- Carries rotor, brake hub and encoder of a 400 W servo motor. Depths run back from the mounting face.
- Customer's end: 14 h6, 30 mm out, key 5 x 5 x 14, M5 thread 8 mm deep. The customer's hub must stop 4 mm before the face.
- Oil seal: 15 mm lip, just behind the face; its carrier stands 3 mm out in front of the face.
- Front bearing: bore 15, from 4.7 to 15.7 mm.
- Rotor pack: bore 17, from 16.5 to 59.5 mm.
- A fixed guard with an 18 mm bore, from 61.9 to 72.4 mm.
- Brake hub: bore 15, from 74.7 to 80.7 mm, put on from behind.
- Rear bearing: bore 12, from 108 to 116 mm; it locates the shaft both ways.
- Encoder hub: bore 7, seated at 118.5 mm, with an M3 centre screw.
- Loads: 245 N across, 5 mm from the tip; 74 N along; 4.46 N m; 6000 rpm.
- 50,000 a year.

Everything slides on from one end or the other, so the diameters fall both ways from a 20 mm collar. The collar is 0.8 mm thick, with the front bearing against one side and the rotor pack against the other.

Bending peaks at the front bearing: 245 N × 35.2 mm on 15 mm diameter gives 26 MPa. C45 has ample strength and can be hardened locally for the seal's lip. The shaft is turned from bar, and its seats are ground.

The step from 14 to 14.925 mm, 4 mm before the face, stops the customer's hub. The rotor's seat is knurled and 0.04 mm over size; the brake hub's is 15.03 mm. Between fits the shaft drops to 16.5 and 14.6 mm. Each part put on from behind passes freely up to its own seat.

The front bearing comes from the tip, over the seal's track. If the track had the 15.01 mm of the bearing's seat, the bearing would be pressed over it and could score it, and the seal would then leak. So the track is 14.925 mm, held between 14.90 and 14.95 mm, from the customer's step to 4 mm behind the face. That is within h11 for the seal, and the bearing passes it freely; a taper 0.5 mm long then leads the bearing onto its seat. The track is plunge-ground, as the spiral marks of turning can carry oil past the lip.

A shoulder in front and a circlip groove of 11.5 mm behind hold the rear bearing. The keyway is 3 mm deep and open at the tip.

The part in CadQuery (millimetres):

```python
"""Shaft."""

import math
import cadquery as cq

PILOT_H = 3
COVER_AT = 116
LEAD_IN = 0.3
PRESS = 0.04
BEARING_PRESS = 0.01
HUB_PRESS = 0.03
FRONT_BEARING = (15, 35, 11, 21.4)  # 6202: bore, outside, width, inner ring
SHIM_AT, SHIM_T = 2.4, 0.2
WAVE_T = 0.4
WAVE_H = 1.7
FRONT_BEARING_AT = SHIM_AT + SHIM_T + WAVE_T + WAVE_H
COLLAR_AT = FRONT_BEARING_AT + FRONT_BEARING[2]
SHEET = 0.5
LAYERS = 70
STACK_AT, STACK_L = 20.5, SHEET * LAYERS
STACK_END = STACK_AT + STACK_L
CORE_BORE = 17
BALANCE_T = 4
CORE_SEAT_AT = STACK_AT - BALANCE_T
SHAFT_D = 14
SHAFT_OUT = 30
TIP_CHAMFER = 0.5
KEY_W = 5
KEY_L = 14
KEYWAY_DEPTH = 3
KEYWAY_W = KEY_W - 0.03  # P9
END_THREAD, END_THREAD_L, END_DRILL_L = 5, 8, 11  # M5
TRACK_OUT, TRACK_LEAD = PILOT_H + 1, 0.2  # a hub stops on this step, clear of the seal carrier
TRACK_D, TRACK_END = 14.925, 4  # the seal's track, plunge-ground to 14.90-14.95, so that the front bearing passes freely
COLLAR_D, WAIST_D, REAR_D = 20, 16.5, 14.6
STUB_D, STUB_AT, STUB_L, STUB_THREAD_L, STUB_DRILL_L = 7, 118.5, 4, 7, 9
CLIP_GROOVE_D = 11.5
CLIP_GROOVE_W = 1.1
POLE_AT = 85
HUB_AT = 74.7
HUB_L = 6
HUB_BORE = 15
REAR_BEARING = (12, 28, 8, 17.1)  # 6001
REAR_BEARING_AT = COVER_AT - REAR_BEARING[2]
TAP_DRILL = {2: 1.6, 2.5: 2.05, 3: 2.5, 5: 4.2}


def slope(length, angle):
    return length * math.tan(math.radians(angle))


def revolved(points):
    """A round feature from its half section (r, z)."""
    return cq.Workplane("XZ").polyline(points).close().revolve(360, (0, 0), (0, 1))


def tapped_hole(thread, thread_depth, depth):
    """A drilled hole from z = 0 toward -z, with its point; its thread at the major diameter."""
    r = TAP_DRILL[thread] / 2
    return revolved([
        (0, 0),
        (thread / 2 + LEAD_IN, 0), (thread / 2, -slope(LEAD_IN, 60)),  # centre
        (thread / 2, -thread_depth), (r, -thread_depth),
        (r, -depth), (0, -depth - slope(r, 20)),
    ])


SHAFT_END = STUB_AT + STUB_L
KEYWAY_L = KEY_L + TIP_CHAMFER
SHAFT_STEPS = [(SHAFT_D, -SHAFT_OUT, -TRACK_OUT), (TRACK_D, -TRACK_OUT, TRACK_END), (FRONT_BEARING[0] + BEARING_PRESS, TRACK_END, COLLAR_AT), (COLLAR_D, COLLAR_AT, CORE_SEAT_AT),
               (CORE_BORE + PRESS, CORE_SEAT_AT, STACK_END + BALANCE_T + 0.5), (WAIST_D, STACK_END + BALANCE_T + 0.5, HUB_AT), (HUB_BORE + HUB_PRESS, HUB_AT, HUB_AT + HUB_L + 0.5),
               (REAR_D, HUB_AT + HUB_L + 0.5, REAR_BEARING_AT), (REAR_BEARING[0] + BEARING_PRESS, REAR_BEARING_AT, STUB_AT), (STUB_D - 0.02, STUB_AT, SHAFT_END)]


def shaft_step(k):
    """(r, z) along one step; each seat has a lead-in on the side that its part comes from."""
    d, z0, z1 = SHAFT_STEPS[k]
    r = d / 2
    if z0 < 0:
        lead = TRACK_LEAD if k else TIP_CHAMFER
        return [(r - lead, z0), (r, z0 + lead), (r, z1)]
    if z1 == COLLAR_AT:  # the front bearing comes from the tip
        return [(SHAFT_STEPS[k - 1][0] / 2, z0), (r, z0 + 0.5), (r, z1)]
    if d in (COLLAR_D, WAIST_D, REAR_D):
        return [(r, z0), (r, z1)]
    return [(r, z0), (r, z1 - 0.5), (SHAFT_STEPS[k + 1][0] / 2 if z1 < POLE_AT else r - 0.2, z1)]


def shaft_profile(steps):
    return list(dict.fromkeys(p for k in steps for p in shaft_step(k)))


shaft = revolved([(0, -SHAFT_OUT), *shaft_profile(range(len(SHAFT_STEPS))), (0, SHAFT_END)])

# the circlip's groove
clip_groove = (
    cq.Workplane("XY", origin=(0, 0, COVER_AT))
    .circle(REAR_D / 2)
    .circle(CLIP_GROOVE_D / 2)
    .extrude(CLIP_GROOVE_W)
)

# keyway, open at the tip
keyway = (
    cq.Workplane("YZ", origin=(SHAFT_D / 2 - KEYWAY_DEPTH, 0, -SHAFT_OUT))
    .slot2D(2 * KEYWAY_L + KEYWAY_W, KEYWAY_W, 90)
    .extrude(KEY_W)
)

end_hole = (
    tapped_hole(END_THREAD, END_THREAD_L, END_DRILL_L)
    .rotate((0, 0, 0), (1, 0, 0), 180)
    .translate((0, 0, -SHAFT_OUT))
)
stub_hole = tapped_hole(3, STUB_THREAD_L, STUB_DRILL_L).translate((0, 0, SHAFT_END))

result = shaft.cut(clip_groove).cut(keyway).cut(end_hole).cut(stub_hole)
```
